- One of two facing levers that grip sprues up to 20 mm thick. Datum: pivot axis; X outward, Y toward the tip, jaw open.
- Pivot: 2.5 mm dowel in a 4.8 mm slot; the jaw swings 22° inward.
- A piston with a 5 mm dome radius pushes outward with 34 N at Y = -12.5, from X = 0.4, over 4.8 mm.
- A spring, 3.8 mm across, pushes outward with 14 to 21 N at X = 1.5, Y = 4.8. It must stay parallel to X, open and shut.
- Housing: the slot's floor is an arc of 12.5 mm radius about X = 9.7, Y = 0. A web reaches X = -2.8 and ends at Y = 8.3 with a 1.5 mm corner. Either may serve as a stop. Below the floor, the tail has room only in the mouth of the piston's bore, 9 mm across about Y = -12.5.
- Rubber pad, 15 × 19 mm: back at X = 7.5, Y = 11 to 30. Four studs at Y = 15 and 25, 4 mm either side of centre: 3.5 mm necks 2 mm long, 4.3 mm heads 1.5 mm high, to lie sunk.
- The next unit begins at X = 15.
- 3,600 a year.

The pad stands 7.5 mm outside the pivot, so the lever is cranked outward beyond the housing. It then widens from 4.7 mm to a plate 15 mm wide and 3.5 mm thick, which is the studs' 2 mm neck plus a 1.5 mm recess for the heads.

The tail is weakest, at about 1.6 × 4.7 mm just behind the heel. There the piston's 34 N × 4.5 mm over 2 mm³ gives 77 MPa. That is low for aluminium 7075-T6, which I choose for its harder pivot hole and spring seat. The outline is milled and the pivot reamed to 2.55 mm.

The tail's inner face leans 8°, so over the swing it stays within 14° of square to the piston. The spring's seat is drilled twice, at 0 and 22°, and the lever rocks on the crest between the two. A heel on the slot's floor stops the opening. The web's corner stops the closing at 22°, if the pads don't meet first.

The model, in CadQuery:

```python
"""Wide jaw."""

import math
import cadquery as cq

DRILL_POINT = 118
BREAK = 0.3
BODY_L = 28.5
BORE_Y = 7.5
PIVOT_X = 8
PIVOT_Y = 20
PIVOT_HOLE = 2.55
LEVER_T = 4.7
SAW_R, SAW_END_Y = 12.5, 20  # the slots' floors run out in the saw's arc
WEB_X, WEB_Y, WEB_CORNER = 5.2, 28.3, 1.5
JAW_SWING = 22
SWING_SIN, SWING_COS = math.sin(math.radians(JAW_SWING)), math.cos(math.radians(JAW_SWING))
PISTON_L = 8.4
DOME_R = 5
TAIL_Y, TAIL_KNEE_Y, TAIL_OUT = 5.5, 12.2, 10.5
TAIL_LEAN, TAIL_NECK_Y = 8, 11.6  # the tail's inner face leans, so that it stands nearly square to the piston over the whole stroke
LEAN_SIN, LEAN_COS = math.sin(math.radians(TAIL_LEAN)), math.cos(math.radians(TAIL_LEAN))
TAIL_REACH = (PISTON_L - DOME_R - PIVOT_X) * LEAN_COS + (PIVOT_Y - BORE_Y) * LEAN_SIN + DOME_R  # from the pivot to that face
HEEL_Y = 14.2  # the heel rests on the slot's floor when the jaw is open
HEEL_X = WEB_X + SAW_R - math.sqrt(SAW_R**2 - (SAW_END_Y - HEEL_Y) ** 2)
BOSS_X, BOSS_YS, CHEEK_Y = 5.6, (18, 21.2), 23.4  # the lever swells round its pivot
CHEEK_X = PIVOT_X + WEB_CORNER + (WEB_X - WEB_CORNER - PIVOT_X) * SWING_COS + (WEB_Y - WEB_CORNER - PIVOT_Y) * SWING_SIN  # the face that meets the web's corner
JAW_ROOT, JAW_TIP, JAW_FILLET, TIP_BREAK = 30, 50, 1.6, 0.5
JAW_RAMP, RAMP_END = 3, 30.3  # the ramp runs out on the plate, which stiffens the neck
WIDE_W, WIDE_IN, WIDE_OUT, CRANK_X, CRANK_Y = 15, 15.5, 19, 11.4, 20.5
STUD_YS, STUD_ROW, RECESS_D, RECESS_DEPTH = (35, 45), 4, 4.5, 1.5
STUD_D = 3.5
WIDE_STUDS = [(side * STUD_ROW, y) for y in STUD_YS for side in (1, -1)]
SEAT_X, SEAT_Y, SEAT_D = 9.5, 24.8, 4
SEAT_LEANS = (JAW_SWING, 0)  # a seat is drilled in line with the spring both shut and open; the lever rocks on the crest between, and leaves the spring straight


def point_length(d):
    """Length of a twist drill's point."""
    return d / 2 / math.tan(math.radians(DRILL_POINT / 2))


def tail_x(y):
    """The tail's inner face, which the piston's dome touches."""
    return PIVOT_X + (TAIL_REACH + (y - PIVOT_Y) * LEAN_SIN) / LEAN_COS


def jaw_lever(inner, outer, crank, ramp):
    """The lever and its plate, open, about the pivot."""
    back = [(TAIL_OUT, TAIL_KNEE_Y), *crank]
    front = [(inner, RAMP_END), *ramp]
    boss = [(CHEEK_X, CHEEK_Y), *[(BOSS_X, y) for y in BOSS_YS[::-1]]]
    neck = (tail_x(TAIL_NECK_Y), TAIL_NECK_Y)
    corners = [(tail_x(TAIL_Y), TAIL_Y), (TAIL_OUT, TAIL_Y), *back, (outer, JAW_ROOT), (outer, JAW_TIP), (inner, JAW_TIP), *front, (CHEEK_X, BODY_L), *boss, (HEEL_X, HEEL_Y), neck]
    rounded = [(x - PIVOT_X, y - PIVOT_Y) for x, y in (*back, *front, *boss, neck)]
    return (
        cq.Workplane("XY")
        .polyline([(x - PIVOT_X, y - PIVOT_Y) for x, y in corners])
        .close()
        .extrude(LEVER_T / 2, both=True)
        .edges("|Z")
        .filter(lambda e: any(math.dist((e.Center().x, e.Center().y), p) < 1e-3 for p in rounded))
        .fillet(JAW_FILLET)
    )


inner = WIDE_IN
outer = WIDE_OUT

lever = jaw_lever(inner, outer, [(CRANK_X, CRANK_Y)], [(inner - JAW_RAMP, BODY_L)])
lever = lever.faces(">Z").workplane(origin=(0, 0, 0)).hole(PIVOT_HOLE)

pad = cq.Workplane("XY", origin=(inner - PIVOT_X, JAW_ROOT - PIVOT_Y, 0)).box(
    outer - inner, JAW_TIP - JAW_ROOT, WIDE_W, centered=(False, False, True)
)
part = lever.union(pad).faces(">Y").edges(">X").chamfer(TIP_BREAK)

# stud holes, recessed in the pad's outer face and chamfered at its back
part = (
    part.faces(">X")
    .workplane(origin=(0, 0, 0))
    .pushPoints([(y - PIVOT_Y, z) for z, y in WIDE_STUDS])
    .cboreHole(STUD_D, RECESS_D, RECESS_DEPTH)
)
part = (
    part.edges("%CIRCLE")
    .filter(lambda e: abs(e.Center().x - (inner - PIVOT_X)) < 1e-3 and abs(e.radius() - STUD_D / 2) < 1e-3)
    .chamfer(BREAK)
)

# the two holes of the spring seat cross where they end at their full diameter
seat = (
    cq.Workplane("XY")
    .polyline([(BOSS_X - SEAT_X, 0), (BOSS_X - SEAT_X, SEAT_D / 2), (0, SEAT_D / 2), (point_length(SEAT_D), 0)])
    .close()
    .revolve(360, (0, 0, 0), (1, 0, 0))
)
for lean in SEAT_LEANS:
    part = part.cut(seat.rotate((0, 0, 0), (0, 0, 1), -lean).translate((SEAT_X - PIVOT_X, SEAT_Y - PIVOT_Y, 0)))

result = part
```
